A fixed 3 mm steel shaft, with 0.4 mm chamfers, carries the spinning rotor of a submerged pump. Each of its ends needs a holder that stops it turning, takes up small misalignment and damps the motor's 100 Hz pulses. Measured from the floor of a blind round pocket, the shaft's end stands at 1.5 mm and a 7 mm thrust washer bears at 5.5 mm. The pocket is 7.0 mm across at its mouth and 6.9 mm at its floor; one pocket is 5.5 mm deep, the other 4.9 mm. The rotating parts weigh about 30 g. Oily, water-based cleaner at up to 35 °C surrounds everything. The holder is pushed in by hand and must stay in when the shaft is pulled out for cleaning. With two per pump, 40,000 are needed a year.

Damping and misalignment call for rubber, and the oil in the cleaner makes it nitrile. I compression mould it as a small cup, 7 mm across and 5.5 mm long, parted at the open end.

The closed end is 1.5 mm thick and sets the shaft's position. The open face carries the thrust washer. A bead outside stands 0.25 mm proud and grips the pocket's wall. A smaller bead inside narrows the 3 mm bore to 2.6 mm and grips the shaft. I use beads because a tight fit over the full length would be hard to push home by hand.

The bore opens in a cone to 4.4 mm at the mouth, so the chamfered shaft finds its way in blind. The closed end is chamfered outside for the same reason. Both undercuts are shallow enough for the rubber to strip from the mould.

CAD program (FreeCAD, mm):

```python
"""Shaft bush: z runs from the open face at 0 to the closed end at 5.5, which rests on the pocket's floor."""

import FreeCAD as App
import Part
from FreeCAD import Vector

SHAFT_D = 3
BUSH_D = 7
BUSH_L = 5.5


def turned(points):
    """A closed (r, z) outline revolved about z."""
    outline = [Vector(r, 0, z) for r, z in points]
    face = Part.Face(Part.makePolygon(outline + outline[:1]))
    return face.revolve(Vector(0, 0, 0), Vector(0, 0, 1), 360)


def make_bush():
    r, bore = BUSH_D / 2, SHAFT_D / 2  # a bead outside grips the pocket, and one inside the shaft, which a cone leads in
    return turned([(0, BUSH_L), (r - 0.5, BUSH_L), (r, BUSH_L - 0.8), (r, 3.6), (r + 0.25, 3), (r + 0.25, 2.6), (r, 2), (r, 0),
                   (bore + 0.7, 0), (bore, 1), (bore, 1.5), (bore - 0.2, 2), (bore - 0.2, 2.4), (bore, 2.9), (bore, 4), (0, 4)])


result = make_bush()
Part.show(result)
```
